Oil drained from a transformer leaves its steel drain valve sideways, through this nozzle, into a hose. Distances are from the valve's upright axis.

- The valve has a round socket, 16 mm across, with its floor at 12 mm and its mouth at 16 mm. A 9 mm oil way opens into it. The joint is permanent and oil-tight.
- A steel guard stands round the valve. Its outer face is at 40 mm, and the nozzle passes through a gap 20 mm wide.
- A hose of 14 mm bore is pushed on by hand outside the guard and lies along the ground, 32 mm below the nozzle's axis.
- When not in use, the mouth is shut by an M10 × 1 screw plug, 8 mm long, on a copper ring of 10 × 14 mm and 1 mm thick.
- Oil pressure is up to 0.3 bar. The place is outdoors.
- 1,500 are needed a year.

This is a round tube with a hose end and a thread, so it is turned from bar in one clamping. S235 is chosen because it is welded into the steel valve. It is painted with the tank, with the thread and the mouth's end face left bare.

The length of 53 mm puts the mouth 65 mm from the valve's axis, 25 mm outside the guard. The first 31 mm are 15.5 mm thick: they fit the socket with 0.25 mm a side and pass the guard's gap with about 2 mm. The step down to 14 mm comes 3 mm beyond the guard, so the whole 22 mm hose end is in the open. A barb of 15.5 mm near the mouth stretches the hose and holds it, and its 4 mm cone leads the hose on.

The bore is 9 mm, equal to the valve's oil way and also the core size for M10 × 1. The thread is 10 mm deep, so the plug tightens on its ring before it runs out of thread. The end face, from 10 to 14 mm, is the ring's seat.

CAD program (OpenSCAD, mm):

```openscad
// Drain nozzle. It reaches out through the guard's rear flange, so that a hose goes on straight and lies along the floor.
// z = 0 is the end on the socket's floor, 12 mm from the valve's axis; the mouth is toward +z.

$fn = 96;

// for a hose of 14
nozzle_d = 14;
nozzle_l = 22;
nozzle_barb_d = 15.5;
nozzle_barb_l = 5;
outlet_l = 53;
outlet_bore = 9;
mouth_thread = 10;
mouth_tapped = 10;

r = nozzle_d / 2;
barb = nozzle_barb_d / 2;
bore = outlet_bore / 2;
neck = outlet_l - nozzle_barb_l;

// A round piece from its half section (r, z).
module turned(corners) {
    rotate_extrude() polygon(corners);
}

turned([
    [bore, 0],
    [barb, 0],
    [barb, outlet_l - nozzle_l],
    [r, outlet_l - nozzle_l],
    [r, neck],
    [barb, neck],
    [barb, neck + 1],
    [r, outlet_l],
    [mouth_thread / 2, outlet_l],
    [mouth_thread / 2, outlet_l - mouth_tapped],
    [bore, outlet_l - mouth_tapped]
]);
```
